End rib of a drone's detachable right wing panel; 60 a year. Datum: x forward, z up from the chord plane; depth runs outboard from the joint face.

- Skins: 0.75 mm, lines supplied; x 74 to −267.
- Carbon sleeves, bonded: 23.2 mm outside at (−95, 5), 13.2 mm at (−184, 0). The larger one's tube alone sets the panel fore and aft. At 4 g: 24 N m, 93 N.
- Incidence pin: 6 mm, 12 deep, at (35, 6); vertical hold only.
- Latches: x −39 and −165, 23 wide, 42 deep, floor 6.5 mm under the upper skin's outside; 2.2 mm tapping screws 4 and 36 deep.
- Connector at (−45, 0): flange 39.2 × 12.5, its gasket's seat 5.2 deep; body 27.5 × 10.7, 14 deep; two 2.2 mm tapping screws 33.3 apart; it must float 0.3 mm.
- Spar: 1.5 mm web from (x −116, depth 47), running outboard and 21.1° aft, with a tenon 9 long, z −5 to 13.
- Hinge wire: 1.5 mm at (−198, 0), running outboard and 17.5° aft, with an 11 mm hook lying in the face and pointing aft.
- Joint seal: foam 3.5 mm wide on the module inboard, pressed on the face round the connector; outside x −70.5 to 23, z −11.5 to 17.

Rain must stay out.

So many seats in a thin aerofoil call for a sintered PA12 piece, milled only where fit matters.

A 1.2 mm wall faces the joint against rain, and a 0.8 mm rim bonds under both skins. Besides the holes for the bonded sleeves, the wall has two openings into the panel: the connector's, which its gasket and the joint seal close, and the hinge wire's bush. The rib is 46 mm deep between x −205 and −15, where latches and sleeves need it, and 22 mm elsewhere.

The sleeve seats are 14 mm long and 0.1 mm over size. They and the pin hole are milled in one set-up, so their spacing doesn't depend on sintering. The pin hole is 6.05 mm high but 2 mm longer than wide, so it holds incidence and leaves fore-and-aft location to the main tube.

The connector's pocket has 0.55 mm all round, for float and scatter. A yoke round the main sleeve takes the spar's tenon, which passes shear between them. It can't pass bending: the 20 N m left at that depth would put 250 MPa in a tenon of 18 × 1.5 mm. Bending reaches the sleeve as opposite forces at this rib and at the ribs farther outboard. A bush guides the hinge wire, and a groove in the face takes its hook. Dry, the bush would let rain in: its 2 mm hole leaves 0.25 mm open round the wire, outside the joint seal. So waterproof grease fills that gap: whenever the wire goes in, the 20 mm next to its hook are thickly coated, and enter the bush last.

The model, in FreeCAD:

```python
"""Right panel rib. x and z are the brief's; y runs to the left, so the joint face is y = -432 and depth runs from it towards -y.

Drawn as the left rib, and mirrored at the end. The slice is the wing module inboard of the joint.
"""

import math
import FreeCAD as App
import Part
from FreeCAD import Vector

TAIL_X = -372
SLICE_IN, SLICE_OUT, TIP_Y = 360, 432, 990  # the two module joints and the winglet's root
HULL = (  # x, half width, height
    (-430, 0, 0), (TAIL_X, 36, 31), (-280, 59, 46), (-180, 77, 64), (0, 96, 94), (130, 113, 108),
    (220, 124, 105), (300, 114, 87), (380, 86, 64), (425, 55, 45), (452, 0, 0))
WING = (  # y, leading edge, trailing edge, height
    (0, 310, -330, 64), (80, 298, -290, 64), (120, 263, -266, 60), (160, 225, -250, 47), (200, 198, -245, 39), (250, 170, -247, 34),
    (SLICE_IN, 112, -257, 30), (SLICE_OUT, 74, -267, 28), (480, 49, -278, 27), (740, -88, -346, 21), (1000, -225, -414, 15))
BLEND = ((-400, 1), (-350, 1), (-270, 1300), (0, 2200), (250, 3600), (460, 3600))  # x, size of the fillet between hull and wing
BELLY = ((-430, 1), (-340, 1), (-150, 1.05), (50, 1.12), (200, 0.98), (330, 0.9), (452, 0.9))  # x, depth of the belly over height of the back
BELLY_SHARE = ((0, 1), (40, 1), (130, 0.4), (230, 0), (1100, 0))  # y, how far the underside follows the belly
TRAILING = 0.6  # half the trailing edge's thickness
DRAW = 150
PANEL_SKIN = 0.75
BOND = 0.15  # bond line under the skins
WEB = 1.5
SHELL, THIN_SHELL = 1.0, 0.8
LEAD_IN = 0.6
MAIN_JOINER, REAR_JOINER = (-95, 5, 23.2), (-184, 0, 13.2)  # x, z, diameter of the sleeve
JOINERS = (MAIN_JOINER, REAR_JOINER)
PIN_X, PIN_Z, PIN_D, PIN_L, PIN_HOLE = 35, 6, 6, 24, 6.05  # an incidence pin in the joint
JOINT_SLOT = 2  # the main joiner alone locates the panel fore and aft: the pin hole is so much longer than wide
ROOT_RIB, ROOT_RIM, ROOT_LATCHES, ROOT_WALL = 46, 22, (-205, -15), 1.2  # a rib's width at the latches and elsewhere; from x, to x of the former
SLEEVE_SEAT, SLEEVE_GLUE = 14, 0.1  # a rib's sleeve seats and its slot are milled in one set-up
SLEEVE_HOLE = 0.4  # behind their seats the sleeves' holes are so much wider than the sleeves, and are filled with glue while a joiner lies in the sleeve
LATCH_X = (-39, -165)
LATCH_TAIL = 42
LATCH_NOSE = 16
LATCH_W = 23
LATCH_END_W = 17
LATCH_H = 6.5
LATCH_SCREWS, KEEPER_SCREW, LATCH_PILOT = (-36, -4), 12, 1.7
CONNECTOR_X, CONNECTOR_SEAT, CONNECTOR_PITCH, CONNECTOR_BACK = -45, 5.2, 33.3, 14  # D-sub shell A
CONNECTOR_FLANGE = (39.2, 12.5)
CONNECTOR_SHELL = (27.5, 10.7)
CONNECTOR_ROOM = 0.55  # all round it: 0.3 of float, and the scatter of sintering
WEB_SLOT = WEB + 0.2
SPIGOT = 18
ELEVON_FROM = 510
HINGE_X = -222
HINGE_SWEEP = 17.5
HINGE_WIRE = 1.5  # its bush is 0.5 wider, and is filled with waterproof grease whenever the wire goes in
WIRE_HOOK = 11
SPAR_FROM, SPAR_TO = (-116, SLICE_OUT + ROOT_RIB + 1), (-305, TIP_Y - SPIGOT - 3)
SPAR_TENON = (-9, -5, 13)  # from x, from z, to z: it enters the root rib beside the main sleeve


def tangents(rows):
    rates = [[(v - u) / (b[0] - a[0]) for u, v in zip(a, b)] for a, b in zip(rows, rows[1:])]
    between = [[2 * p * q / (p + q) if p * q > 0 else 0 for p, q in zip(a, b)] for a, b in zip(rates, rates[1:])]
    return [r[0] for r in rows], [rates[0], *between, rates[-1]]


def faired(rows, x):
    """The row at x, on fair curves that pass through the given rows and never overshoot them."""
    places, slopes = tangents(rows)
    k = min(max(sum(p <= x for p in places) - 1, 0), len(rows) - 2)
    step = places[k + 1] - places[k]
    t = min(max((x - places[k]) / step, 0), 1)
    return [(1 + 2 * t) * (1 - t) ** 2 * a + t * (1 - t) ** 2 * step * p + t * t * (3 - 2 * t) * b + t * t * (t - 1) * step * q
            for a, b, p, q in zip(rows[k], rows[k + 1], slopes[k], slopes[k + 1])][1:]


def steps(first, last, count, close_at_ends=False):
    shares = [k / count for k in range(count + 1)]
    return [first + (last - first) * ((1 - math.cos(math.pi * s)) / 2 if close_at_ends else s) for s in shares]


def thickness(f):
    """The aerofoil's upper side at the share f of its chord; 1 at its crest."""
    return 3 * math.sqrt(f) * (1 - f) * (1 - 0.4 * f)


def underside(f):
    """The lower side over the upper: flat in front, full behind, which gives a tailless wing its reflex."""
    s = min(f / 0.85, 1)
    return 0.45 + 0.55 * s * s * (3 - 2 * s)


HULL_SQUARED = tuple((x, h * h, h / w if w else 0.85) for x, w, h in HULL)  # squares close both ends round


def crown(x, y):
    """Square of the back's height: an elliptical hull, filleted into the wing. Negative outside the plan."""
    square, ratio = faired(HULL_SQUARED, x)
    hull = square - (ratio * y) ** 2 - 70 * max(x - HULL[-1][0], HULL[0][0] - x, 0)
    lead, trail, top = faired(WING, abs(y))
    f = (lead - x) / (lead - trail)
    wing = top ** 2 * (9 * f if f < 0 else 3 * (1 - f) if f > 1 else thickness(f) ** 2)
    (fillet_size,) = faired(BLEND, x)
    return max(hull, wing) + max(fillet_size - abs(hull - wing), 0) ** 3 / (6 * fillet_size ** 2)


def height(x, y, side=1, depth=0.0):
    """z of the upper (side 1) or lower (side -1) surface, or of the surface that lies depth under it."""
    if depth:
        slope = [(height(x + a, y + b, side) - height(x - a, y - b, side)) / 2 for a, b in ((1, 0), (0, 1))]
        return height(x, y, side) - side * depth * math.hypot(1, *slope)
    lead, trail, _ = faired(WING, abs(y))
    f = min(max((lead - x) / (lead - trail), 0), 1)
    (share,) = faired(BELLY_SHARE, abs(y))
    ratio = 1 if side > 0 else share * faired(BELLY, x)[0] + (1 - share) * underside(f)
    return side * (ratio * math.sqrt(max(crown(x, y), 0)) + TRAILING * f * f)


def spline(points):
    curve = Part.BSplineCurve()
    curve.interpolate(Points=points, Parameters=[float(k) for k in range(len(points))])
    return curve.toShape()


def contour(places, y, depth):
    """A closed outline in the upright plane at y, depth under the upper and lower surfaces."""
    upper = [Vector(x, y, height(x, y, 1, depth)) for x in places]
    lower = [Vector(x, y, height(x, y, -1, depth)) for x in places]
    return Part.Wire([spline(upper), Part.LineSegment(upper[-1], lower[-1]).toShape(),
                      spline(lower[::-1]), Part.LineSegment(lower[0], upper[0]).toShape()])


def wing_room(spans, depth, nose=10, rear=0.92):
    """The wing's inside through the given stations, depth under the skin and cut off blunt at both edges."""
    wires = []
    for y in spans:
        lead, trail, _ = faired(WING, y)
        places = steps(lead - nose, lead + (trail - lead) * rear, 20, True)
        wires.append(contour(places, y, depth))
    return Part.makeLoft(wires, True, False)


def shift(x, y=0, z=0):
    return App.Placement(Vector(x, y, z), App.Rotation())


def turn(axis, angle):
    return App.Placement(Vector(0, 0, 0), App.Rotation(axis, angle))


def put(place, shape):
    return shape.transformed(place.toMatrix())


def rod(place, d, first, last):
    """A cylinder along a place's z."""
    return put(place, Part.makeCylinder(d / 2, last - first, Vector(0, 0, first)))


def block(xs, ys, zs, place=App.Placement()):
    sizes = [abs(b - a) for a, b in (xs, ys, zs)]
    return put(place, Part.makeBox(*sizes, Vector(min(xs), min(ys), min(zs))))


def less(shape, others):
    for other in others:
        shape = shape.cut(other)
    return shape


def bore(place, d, depth):
    """A bore into the face z = 0 of a place, with a lead-in."""
    r = d / 2
    mouth = Part.makeCone(r, r + LEAD_IN + 1, LEAD_IN + 1, Vector(0, 0, -LEAD_IN))
    return rod(place, d, -depth, -LEAD_IN).fuse(put(place, mouth))


def line_place(start, end):
    """Where a web stands whose x runs from start to end."""
    return shift(*start) * turn(Vector(0, 0, 1), math.degrees(math.atan2(end[1] - start[1], end[0] - start[0])))


def latch_seat(x, y):
    """Floor of a latch well on the joint at y; x points to the slice."""
    normal = Vector(height(x - 1, y) - height(x + 1, y), 0, 2)
    normal.normalize()
    forward = Vector(0, -1, 0)
    return App.Placement(Vector(x, y, height(x, y)) - normal * LATCH_H,
                         App.Rotation(forward, normal.cross(forward), normal, "ZXY"))


def joint_face(x, z=0):
    """A place on the joint face whose z points out of it along -y."""
    return shift(x, SLICE_OUT, z) * turn(Vector(1, 0, 0), 90)


def hinge_station(y):
    """How far along the hinge the span y lies."""
    return (y - ELEVON_FROM) / math.cos(math.radians(HINGE_SWEEP))


ALONG_Y = turn(Vector(1, 0, 0), -90)
HINGE = shift(HINGE_X, ELEVON_FROM) * turn(Vector(0, 0, 1), HINGE_SWEEP)
WIRE_CORNER = HINGE * shift(0, hinge_station(SLICE_OUT + 1.3)) * ALONG_Y  # the hinge wire's hook lies in the joint face, where the slice keeps it in
PIN_PLACE = joint_face(PIN_X, PIN_Z)
LATCHES = [latch_seat(x, SLICE_OUT) for x in LATCH_X]
SCREWS = [seat * shift(x) for seat in LATCHES for x in (*LATCH_SCREWS, KEEPER_SCREW)]


def latch_well(depth=20):
    """The barrel-shaped well of a latch; x = 0 is the joint."""
    middle, end = (LATCH_NOSE - LATCH_TAIL) / 2, LATCH_END_W / 2
    a, b = Vector(-LATCH_TAIL, -end, 0), Vector(LATCH_NOSE, -end, 0)
    c, d = Vector(LATCH_NOSE, end, 0), Vector(-LATCH_TAIL, end, 0)
    outline = Part.Wire([Part.Arc(a, Vector(middle, -LATCH_W / 2, 0), b).toShape(), Part.LineSegment(b, c).toShape(),
                         Part.Arc(c, Vector(middle, LATCH_W / 2, 0), d).toShape(), Part.LineSegment(d, a).toShape()])
    well = Part.Face(outline).extrude(Vector(0, 0, depth))
    return well.makeFillet(3, [e for e in well.Edges if abs(e.Length - depth) < 1e-4])


def slot(length, width, z):
    r = width / 2
    s = length / 2 - r
    a, b, c, d = Vector(-s, -r, z), Vector(s, -r, z), Vector(s, r, z), Vector(-s, r, z)
    return Part.Wire([Part.LineSegment(a, b).toShape(), Part.Arc(b, Vector(s + r, 0, z), c).toShape(),
                      Part.LineSegment(c, d).toShape(), Part.Arc(d, Vector(-s - r, 0, z), a).toShape()])


def slot_prism(length, width, low, high):
    return Part.Face(slot(length, width, low)).extrude(Vector(0, 0, high - low))


def slotted_bore(place, d, depth):
    """A bore that is longer than wide along x, with a lead-in."""
    mouth = Part.makeLoft([slot(d + JOINT_SLOT + 2 * by, d + 2 * by, by - LEAD_IN) for by in (0, LEAD_IN + 0.5)], True, True)
    return put(place, slot_prism(d + JOINT_SLOT, d, -depth, -LEAD_IN).fuse(mouth))


def joint_blocks():
    """Solid places behind the joint face: round the incidence pin, the latch wells and the connector."""
    return [put(PIN_PLACE, slot_prism(PIN_D + JOINT_SLOT + 5, PIN_D + 5, -PIN_L / 2 - 2.5, 1)),
            *(block((-LATCH_TAIL - SHELL, LATCH_NOSE + SHELL), (-LATCH_W / 2 - SHELL, LATCH_W / 2 + SHELL), (-1.5, 20), seat) for seat in LATCHES),
            *(rod(place, 6, -7.5, 0) for place in SCREWS),
            block((-22, 22), (-8.5, 8.5), (-CONNECTOR_SEAT - 7.5, 1), joint_face(CONNECTOR_X))]


def joint_cuts():
    """The connector floats on its gasket, so that pin and joiners carry the joint."""
    face = joint_face(CONNECTOR_X)

    def pocket(size, depth):
        return block(*((-side / 2 - CONNECTOR_ROOM, side / 2 + CONNECTOR_ROOM) for side in size), (-depth, 1), face)

    return [*(put(seat, latch_well()) for seat in LATCHES),
            *(rod(place, LATCH_PILOT, -6.5, 1) for place in SCREWS),
            pocket(CONNECTOR_FLANGE, CONNECTOR_SEAT), pocket(CONNECTOR_SHELL, CONNECTOR_BACK),
            *(rod(face * shift(s * CONNECTOR_PITCH / 2), LATCH_PILOT, -CONNECTOR_SEAT - 6.5, 0) for s in (1, -1))]


def root_rib(blocks, cuts):
    """A rim under both skins, and a wall on the joint face against rain"""
    back = SLICE_OUT + ROOT_RIB
    room = wing_room(steps(back, SLICE_OUT + ROOT_WALL, 3), PANEL_SKIN + BOND + THIN_SHELL, 13, 0.9)
    collars = [rod(joint_face(x, z), sleeve + 3.6, -SLEEVE_SEAT, 1) for x, z, sleeve in JOINERS]
    rib = wing_room(steps(back, SLICE_OUT, 3), PANEL_SKIN + BOND)
    rib = rib.cut(less(room, [*collars, *joint_blocks(), *blocks]))
    rib = less(rib, [block(xs, (back + 1, SLICE_OUT + ROOT_RIM), (-DRAW, DRAW)) for xs in zip(ROOT_LATCHES, (-500, 500))])
    rib = less(rib, [*joint_cuts(),
                     *(bore(joint_face(x, z), sleeve + SLEEVE_GLUE, SLEEVE_SEAT + 1) for x, z, sleeve in JOINERS),
                     *(rod(joint_face(x, z), sleeve + SLEEVE_HOLE, -ROOT_RIB - 1, -SLEEVE_SEAT - 0.5) for x, z, sleeve in JOINERS),
                     slotted_bore(PIN_PLACE, PIN_HOLE, PIN_L / 2 + 1)])
    return less(rib, cuts).removeSplitter()


def make_left_panel_rib():
    """A yoke ties the spar's tenon to the main sleeve; a bush guides the hinge wire, and a groove takes its hook."""
    back, hook = SLICE_OUT + ROOT_RIB, joint_face(WIRE_CORNER.Base.x)
    yoke = block((SPAR_FROM[0] - 10, MAIN_JOINER[0] + 14), (back - 3, back + 1), (-DRAW, DRAW))
    socket = block((SPAR_TENON[0] - 1, 0), (-WEB_SLOT / 2, WEB_SLOT / 2), (SPAR_TENON[1] - 0.15, SPAR_TENON[2] + 0.15),
                   line_place(SPAR_FROM, SPAR_TO))
    return root_rib([yoke, rod(WIRE_CORNER, 5.5, -3, 16), block((-WIRE_HOOK - 5, 5), (-4.5, 4.5), (-5, 1), hook)],
                    [socket, rod(WIRE_CORNER, HINGE_WIRE + 0.5, -4, 17), block((-WIRE_HOOK, 1), (-1.3, 1.3), (-2.5, 1), hook),
                     block((-6, -1), (-1.3, 1.3), (-4, 1), hook), rod(hook * shift(-WIRE_HOOK), 6, -3.8, 1)])


part = make_left_panel_rib()

result = part.mirror(Vector(0, 0, 0), Vector(0, 1, 0))
Part.show(result)
```
